A robot carries its welding torch on this bracket. The torch must return to the same place after every change.

Datum: the middle of the robot's flange face, z outward, x toward the torch.

- Flange: 88 mm across, recess 31.5 mm wide and 6 mm deep, four M6 threads on 50 mm at 45 degrees, and a 6 mm pin on the same circle toward x, standing 6 mm out. Screws go in from the tool side.
- Torch: a 40 mm plastic barrel, gripped over 42 mm, its middle at x = 110, z = 134. Its axis leans 22 degrees back toward the flange's axis. Behind the barrel, a 58 mm shoulder rests on the clamp's rear face. A 4 mm pin, 24.5 mm from the torch's axis toward y, enters this shoulder and stops the torch turning.
- A seam sensor may be added near the clamp later.
- Loads: a 1.6 kg torch, and a 100 N hose pull from any side.
- Spatter, and heat from the arc.
- 60 a year; no tool above EUR 4,000.

A disc, a leaning arm and a clamp ring in one piece keep the torch's place free of joints that could slip. Milled from solid, most of the block would become chips, so it is sand cast in A356, and only its seats and holes are machined. The inner corners where the arm meets the disc and the ring can't be cast sharp; there the sand would crumble and the metal could tear as it cools. So the casting drawing must ask for a 3 mm radius in every inner corner before the pattern is made, and the pattern maker works it in. Like the stock on the seats, it belongs to the pattern, and the model leaves it out.

The disc is 84 mm across and 12.8 mm thick along its middle, 11.8 mm at its sides. A spigot centres it, so the pin only has to clock it; its hole is a slot, and the two don't fight. Long bores above the M6 seats let a key reach straight in. Where they pass, they scallop the arm to about 24 mm wide, so the hose pull is to be tested there.

The clamp ring has a 12 mm wall, a 1.6 mm slit on its outer side and one M5 screw across it. A pin hole in its rear face clocks the torch.

An M8 thread through the disc takes a screw that pushes the bracket off its tight spigot. Two M4 holes near the clamp wait for the sensor. On the arm's round skin, one hole in its side and one toward its top would point 64 degrees apart, and a flat holder couldn't be screwed to both. So the arm's side has a flat milled at y = -17.5, 36 mm long and about 14 to 17 mm wide, with both holes square to it and 20 mm apart along the arm. It faces the same way as the clamp screw's head, so one setting does both. The disc's upper face slopes both ways for draft.

The model, in CadQuery:

```python
"""Torch bracket."""

import math
import cadquery as cq

PITCH = {3: 0.5, 4: 0.7, 5: 0.8, 6: 1.0, 8: 1.25}
TAP_DRILL = {3: 2.5, 4: 3.3, 5: 4.2, 6: 5.0, 8: 6.8}
CLEARANCE = {3: 3.4, 4: 4.5, 5: 5.5, 6: 6.6, 8: 9.0}
CAP_HEAD = {3: 5.5, 4: 7.0, 5: 8.5, 6: 10.0, 8: 13.0}  # ISO 4762
SUNK_HEAD = 2.24  # ISO 10642, times the thread
SUNK_BY = 0.4  # a countersunk head lies this far under its flat
DRAFT = 0.025
FIT = 0.04
CLOCK_PIN = (4, 10)
CLOCK_IN = 6
ISO_PCD = 50
ISO_RECESS = 31.5
ISO_PIN = 6
ISO_ANGLES = (45, 135, 225, 315)
BRACKET_D, BRACKET_T, BRACKET_SEAT, PIN_SLOT, JACK_AT, BLANK_TAP = 84, 13, 6.5, (1, 7), 32, 10
BRACKET_ARM = ((-2, 10, 0, 46, 28), (10, 44, 25, 42, 33), (42, 85, 48, 38, 37), (70, 112, 58, 36, 39), (94, 127, 68, 35, 41))  # x, z, lean, depth and width of its sections
CLAMP_AT, CLAMP_D, CLAMP_L, CLAMP_BORE, CLAMP_SLIT, CLAMP_SCREW_R, CLAMP_NOTCH = (134, 110), 64, 42, 40, 1.6, 25.5, 9.525
TORCH_PIN_R = 24.5  # a dowel in the clamp clocks the torch
TORCH_TILT = 22


def drill_depth(m, depth):
    return depth + 2.5 * PITCH[m]


def pin_hole(plane):
    """Reamed to the pin's depth, and drilled a little further."""
    r, floor = CLOCK_PIN[0] / 2, -CLOCK_IN - 0.5
    outline = [(0, 0), (r, 0), (r, -CLOCK_IN), (r - 0.1, -CLOCK_IN), (r - 0.1, floor), (0, floor - 1.1)]
    return cq.Workplane(plane).polyline(outline).close().revolve(360, (0, 0, 0), (0, 1, 0))


TILT = math.radians(TORCH_TILT)
CLAMP = cq.Plane((CLAMP_AT[1], 0, CLAMP_AT[0]), (math.cos(TILT), 0, math.sin(TILT)), (-math.sin(TILT), 0, math.cos(TILT)))
CLAMP_SCREW = cq.Plane(CLAMP.toWorldCoords((CLAMP_SCREW_R, -8, 0)), CLAMP.xDir, (0, -1, 0))
SENSOR_FLAT = cq.Plane((62.5, -17.5, 105.5), (1, 0, 0.9), (0, -1, 0))  # on the arm's side, for a seam sensor's holder: x along the arm
BRACKET_BLANKS = [(x, 0) for x in (-10, 10)]  # two bright screws close the holder's holes
TORCH_PIN = cq.Plane(CLAMP.toWorldCoords((0, TORCH_PIN_R, -CLAMP_L / 2)), CLAMP.xDir, (0, 1, 0))  # lengthwise through the dowel, y out of the clamp


def bracket_blank():
    """Disc, leaning arm and clamp ring at finished size, still without spigot, sensor flat and holes; the casting needs the spigot, stock on its seats, and a 3 mm radius in its inner corners."""
    disc = cq.Workplane("XY").circle(BRACKET_D / 2).extrude(BRACKET_T).faces(">Z").edges().chamfer(2)

    # the disc's cast face falls to both sides from a ridge along x
    r, z = BRACKET_D / 2, BRACKET_T - 0.2
    roof = [(-r - 1, z - (r + 1) * DRAFT), (0, z), (r + 1, z - (r + 1) * DRAFT), (r + 1, z + 12), (-r - 1, z + 12)]
    disc = disc.cut(cq.Workplane("YZ").polyline(roof).close().extrude(r + 1, both=True))

    sections = []
    for x, z, lean, deep, wide in BRACKET_ARM:
        a = math.radians(lean)
        plane = cq.Plane((x, 0, z), (math.cos(a), 0, -math.sin(a)), (math.sin(a), 0, math.cos(a)))
        sections.append(cq.Workplane(plane).ellipse(deep / 2, wide / 2).val())
    arm = cq.Workplane(obj=cq.Solid.makeLoft(sections))

    ring = cq.Workplane(CLAMP).circle(CLAMP_D / 2).extrude(CLAMP_L / 2, both=True).edges("%CIRCLE").chamfer(2)
    return disc.union(arm).union(ring)


part = bracket_blank()
part = part.union(cq.Workplane("XY").circle((ISO_RECESS - FIT) / 2).extrude(-4))

# the dowel only clocks the bracket, so its hole is a slot
part = part.cut(
    cq.Workplane("XY")
    .moveTo(ISO_PCD / 2, 0)
    .slot2D(PIN_SLOT[0] + ISO_PIN + FIT, ISO_PIN + FIT)
    .extrude(PIN_SLOT[1])
)

part = part.cut(
    cq.Workplane("XY")
    .polarArray(ISO_PCD / 2, ISO_ANGLES[0], 360, len(ISO_ANGLES))
    .circle(CLEARANCE[6] / 2)
    .extrude(BRACKET_SEAT)
)
part = part.cut(
    cq.Workplane("XY", origin=(0, 0, BRACKET_SEAT))
    .polarArray(ISO_PCD / 2, ISO_ANGLES[0], 360, len(ISO_ANGLES))
    .circle((CAP_HEAD[6] + 1) / 2)
    .extrude(CLAMP_AT[0] - BRACKET_SEAT)
)

# clamp bore and slit
part = part.cut(cq.Workplane(CLAMP).circle(CLAMP_BORE / 2).extrude(CLAMP_L, both=True))
part = part.cut(cq.Workplane(CLAMP).moveTo(CLAMP_D / 2, 0).rect(CLAMP_D, CLAMP_SLIT).extrude(CLAMP_L, both=True))

# clamp screw: notch for its head, clearance hole, and core hole beyond the slit
part = part.cut(cq.Workplane(CLAMP_SCREW).circle(CLAMP_NOTCH / 2).extrude(20))
part = part.cut(cq.Workplane(CLAMP_SCREW).moveTo(5, 0).rect(10, CLAMP_NOTCH).extrude(20))
part = part.cut(cq.Workplane(CLAMP_SCREW).circle(CLEARANCE[5] / 2).extrude(-8))
part = part.cut(cq.Workplane(CLAMP_SCREW).workplane(offset=-8).circle(5 / 2).extrude(-24))

part = part.cut(pin_hole(TORCH_PIN))

# a screw in this hole pushes the bracket off the flange
part = part.cut(cq.Workplane("XY").moveTo(-JACK_AT, 0).circle(8 / 2).extrude(BRACKET_T))

part = part.cut(cq.Workplane(SENSOR_FLAT).rect(36, 24).extrude(5))

result = (
    part.copyWorkplane(cq.Workplane(SENSOR_FLAT))
    .pushPoints(BRACKET_BLANKS)
    .cskHole(CLEARANCE[4], SUNK_HEAD * 4 + 2 * SUNK_BY, 90, depth=3)
    .pushPoints(BRACKET_BLANKS)
    .hole(4, BLANK_TAP)
    .pushPoints(BRACKET_BLANKS)
    .hole(TAP_DRILL[4], drill_depth(4, BLANK_TAP))
)
```
